An air-line oiler inside a sewer robot is filled through an M16 x 1.5 hole in the deck, and this piece shuts that hole against 10 bar inside and 2 m of sewage outside. Below the sealing face, the hole has a plain mouth of 16.2 mm, the thread starts at 2.4 mm and a loose filler neck with an 8 mm bore begins at 9.2 mm, which the piece must keep from rising; it also holds a 4 mm felt wick on the axis, whose top is at 12 mm, so that the wick serves as dipstick. Above the face there are 5 mm to the deck's top, and the nearest moving part passes 11 mm from the axis; 60 a year, opened by hand at the roadside.

Ten bar on the 16 mm thread is only 200 N, so sealing and handling decide the shape. I turn it from 304 bar.

The head is 20 mm across and 3 mm high: 1 mm clear of the moving part and 2 mm under the deck. Such a flat head gives a spanner no hold, so a 6 mm hexagon socket is broached 5 mm deep.

Under the head a relief of 13.8 mm holds a 13.5 x 1.5 O-ring, and the thread follows down to 9 mm. It stops 0.2 mm above the filler neck, which keeps the neck down without squeezing it.

A 7 mm nose reaches on into the neck, to 20 mm. The wick is pressed into an 8 mm deep reamed hole in its end. Between that hole and the socket nearly 5 mm of solid steel remain, so the plug has no leak path of its own.

CAD program (build123d, mm):

```python
"""Oil plug. Z = 0 is the sealing face under the head, and Z points up, so depths below the face are negative. It shuts the filler neck and holds it down; the wick that meters the oil comes out with it, and serves as a dipstick."""

import math
from collections import namedtuple
from itertools import chain
from build123d import *

Z = Vector(0, 0, 1)
PORT = 16
PLUG_THREAD = (2.5, 9)
Step = namedtuple("Step", "kind d depth pitch", defaults=[0])
SUB = Mode.SUBTRACT
RING_LEAD_ANGLE = 30


def blind(d, depth):
    return [Step("blind", d, depth)]


def reamed(d, depth, open_end=False):
    return [Step("ream", d, depth)] + ([] if open_end else blind(round(d - 0.2, 1), depth + 0.8))


def facing(point, way, x=None):
    return Plane(point, x_dir=x, z_dir=way).location


def all_facing(points, way, frame=Location()):
    return [frame * facing(point, way) for point in points]


def spun(rim):
    """A solid turned about Z from (radius, z) corners."""
    rim = [p for p, before in zip(rim, rim[-1:] + rim) if math.dist(p, before) > 1e-6]
    return Solid.revolve(Face(Wire.make_polygon([(r, 0, z) for r, z in rim])), 360, Axis.Z)


def drill(points, way, *steps, above=0):
    """Stepped holes that enter at the points, from the side that way points to."""
    rim, level = [(0, above)], above
    for step in chain(*steps):
        r = step.d / 2
        if step.kind == "lead":
            rim.append((r + step.depth, level))
            level -= step.depth / math.tan(math.radians(RING_LEAD_ANGLE))
            rim.append((r, level))
            continue
        if step.kind == "countersink":
            rim += [(r, level), (r - step.depth, -step.depth)]
        elif step.kind == "seat" and level == 0:
            rim += [(r + 0.5, 0), (r, -0.5), (r, -step.depth)]
        else:
            rim += [(r, level), (r, -step.depth)]
        level = -step.depth
    rim.append((0, level - 0.3 * step.d * (step.kind == "blind")))
    with Locations(*all_facing(points, way)):
        add(spun(rim), mode=SUB)


def outline_of(corners):
    """(diameter, z) corners as (radius, z); a third number chamfers that corner."""
    points, rim = [Vector(c[0] / 2, c[1]) for c in corners], []
    for k, (corner, p) in enumerate(zip(corners, points)):
        ends = [p + (q - p).normalized() * corner[2] for q in (points[k - 1], points[(k + 1) % len(points)])] if len(corner) > 2 else [p]
        rim += [(e.X, e.Y) for e in ends]
    return rim


def turned(*corners):
    add(spun(outline_of(corners)))


def hex_hole(flats, zs):
    with BuildSketch(Plane.XY.offset(zs[0])) as sketch:
        RegularPolygon(flats / 2, 6, major_radius=False)
    extrude(sketch.sketch, amount=zs[1] - zs[0], mode=SUB)


(relief, end), top = PLUG_THREAD, 3
with BuildPart() as part:
    turned((0, -20), (7, -20, 0.5), (7, -end), (PORT, -end, 1), (PORT, -relief), (PORT - 2.2, -relief), (PORT - 2.2, 0), (20, 0), (20, top, 0.5), (0, top))
    drill([(0, 0, top)], Z, blind(5.9, 6.5))
    hex_hole(6, (top - 5, top))
    drill([(0, 0, -20)], -Z, reamed(4, 8))

result = part.part
```
